The drone stands on two straight runners; design one. Two legs reach each runner through plastic tees, and a rubber sleeve covers each end.

Datum: the runner's middle, y along it. The tees sit at y ±46 mm, are 38 mm long, and have 16.1 mm bores. A 3 mm locating screw comes through each tee from the outer side and must find hold in the runner. The sleeves have a 15.2 mm bore, 102 mm deep, and are pushed on by hand. They are the only parts meant to touch the ground. Contact should reach at least 180 mm each way, so that the aircraft does not tip on rough ground.

A hard landing puts 184 N on each sleeve, possibly at its very end. Mud, water and stones are normal. 600 a year.

The worst case is 184 N at the runner's end, 151 mm from the tee's middle. On a 16 mm tube with a 3 mm wall this gives 184 × 151 / 341 = 81 MPa, and about 89 MPa beside the screw hole, well within 6061-T6.

The wall is chosen for the locating screws as well: 3 mm is a full diameter of M3 thread, so the screws hold directly in the tube without nuts or inserts.

At 394 mm long, the runner reaches 197 mm each way. That gives the ground contact asked for and leaves 30 mm between tee and sleeve.

It is stock tube, sawn to length, with two holes drilled and tapped in a jig so that they lie in one line. The 16 mm outside slides through the tees and stretches the sleeves by 0.8 mm, which holds them on. Anodising protects it in mud.

The part in build123d (millimetres):

```python
"""Skid."""

import math
from build123d import *

LEG_D = 16
LEG_Y = 46
LEG_WALL = 3  # it takes a full diameter of the locating screws' thread
SKID_L = 394


def rod(a, b, d, draft=0):
    """A round bar from a to b, d across at a."""
    way = Vector(b) - Vector(a)
    if not draft:
        return Solid.make_cylinder(d / 2, way.length, Plane(a, z_dir=way))
    return Solid.make_cone(d / 2, d / 2 - way.length * math.tan(math.radians(draft)), way.length, Plane(a, z_dir=way))


with BuildPart() as skid:
    with BuildSketch(Plane.XZ):
        Circle(LEG_D / 2)
        Circle(LEG_D / 2 - LEG_WALL, mode=Mode.SUBTRACT)
    extrude(amount=SKID_L / 2, both=True)
    add([rod((0, y, 0), (LEG_D, y, 0), 3) for y in (-LEG_Y, LEG_Y)], mode=Mode.SUBTRACT)

result = skid.part
```
